- Holds at least 40 spoilt plastic tubes, 16 mm across and 150 mm long, in the bottom of a machine's cabinet.
- It stands loose on the cabinet's floor, which is the height datum.
- Tubes are dropped in by hand through a window in the rear panel: 160 mm wide, from 27 to 132 mm above the floor.
- Space on the floor: 260 mm wide, and 325 mm long from the rear panel forward. It goes in from the side, before the side panels.
- The load is a few hundred grams of tubes. It gets knocked about in transport.
- Yearly need: 500.

Tubes should lie flat and still be easy to grasp, so the tray is 240 mm long and 190 mm wide. Eleven tubes fit side by side, and five layers stay below the notch: 55 tubes against the 40 asked.

The walls are 117 mm high. That leaves only 15 mm between rim and window top, so each end has a notch 60 mm wide and about 21 mm deep. Over it there are 36 mm, enough for a 16 mm tube, and fingers find a hold there too. With a notch at both ends, the tray can go in either way round.

It is a cross of 1.5 mm DC01 sheet, laser-cut, folded up on four sides and powder coated. The walls stop short of each other at the corners, which gives the bends room and needs no welding. The open corners are about 3.5 mm wide, far too narrow for a tube.

The part in CadQuery (millimetres):

```python
"""Bin. A folded tray for spoilt tubes, filled by hand through the rear window, with a finger notch in each end."""

import math

import cadquery as cq

PANEL_T = 1.5
BIN = (190, 240, 117)
BIN_NOTCH = (60, 21)


def bin_notch():
    width, depth = BIN_NOTCH
    bottom = BIN[2] - width / 2
    s = depth / math.sqrt(2)
    return (
        cq.Workplane("XZ")
        .moveTo(-width / 2 - 5, BIN[2] + 5)
        .lineTo(-s, bottom + s)
        .tangentArcPoint((2 * s, 0))
        .lineTo(width / 2 + 5, BIN[2] + 5)
        .close()
        .extrude(BIN[1], both=True)
    )


width, length, height = BIN
t = PANEL_T


def channel(plane, half, reach):
    return (
        cq.Workplane(plane)
        .moveTo(-half, height)
        .lineTo(-half, 2 * t)
        .tangentArcPoint((2 * t, -2 * t))
        .lineTo(half - 2 * t, 0)
        .tangentArcPoint((2 * t, 2 * t))
        .lineTo(half, height)
        .lineTo(half - t, height)
        .lineTo(half - t, 2 * t)
        .tangentArcPoint((-t, -t))
        .lineTo(2 * t - half, t)
        .tangentArcPoint((-t, t))
        .lineTo(t - half, height)
        .close()
        .extrude(reach, both=True)
    )


tray = (
    channel("XZ", width / 2, length / 2 - 4)
    .union(channel("YZ", length / 2, width / 2 - 4))
    .cut(bin_notch())
)

result = tray
```
